We need the vertical member below the head of a small folding tripod, 1,200 a year. Take the underside of the head's boss as datum. An M10 x 1 stud projects 5.8 mm down from it, and a pin with a 7 mm clip hangs on the same axis to 8.3 mm below it; the clip must stay free. At the bottom your part takes an end stop with an M10 x 1 stud, 6 mm long, and a 15.5 mm flange.

A guide tube, 12.4 mm bore and 83.5 mm long, rides on the outside. It rests on the end stop when the legs are open and rises 9 mm when they fold. It must not touch the boss. The leg braces pull the stop down with up to 95 N. Whatever the guide tube leaves bare is visible, and the part is used indoors.

The job is a straight running surface with a thread at each end and a free space inside for the clip. Drawn C260 tube of 12 x 1.5 mm gives all three. Its 12 mm outside runs in the 12.4 mm guide as drawn, its 9 mm bore clears the 7 mm clip, and 9 mm is also the tapping size for M10 x 1. The lathe only faces, taps and chamfers it.

Length is the guide plus its travel, 83.5 + 9 = 92.5 mm. I make it 94 mm, which leaves 1.5 mm below the boss when the legs are folded.

Each thread is 8.5 mm deep. The longer stud takes 6 mm, so both shoulders seat before a stud reaches the end of its thread. The weakest section is the 1 mm wall outside the thread: 95 N on 34.6 mm² is 2.7 MPa. The finish is antique brass under lacquer.

CAD program (CadQuery, mm):

```python
"""Centre rod, upright: the end stop seats at z = 0, the head's boss at z = 94."""

import cadquery as cq

EDGE = 0.3  # chamfer on turned edges
ROD_D, ROD_L = 12, 94
ROD_BORE = 9
ROD_THREAD = 10
ROD_TAP_L = 8.5

result = (
    cq.Workplane("XY")
    .circle(ROD_D / 2)
    .extrude(ROD_L)
    .faces("<Z")
    .edges()
    .chamfer(EDGE)
    .cut(cq.Workplane("XY").circle(ROD_BORE / 2).extrude(ROD_L))
    .cut(cq.Workplane("XY").circle(ROD_THREAD / 2).extrude(ROD_TAP_L))
    .cut(cq.Workplane("XY", origin=(0, 0, ROD_L - ROD_TAP_L)).circle(ROD_THREAD / 2).extrude(ROD_TAP_L))
)
```
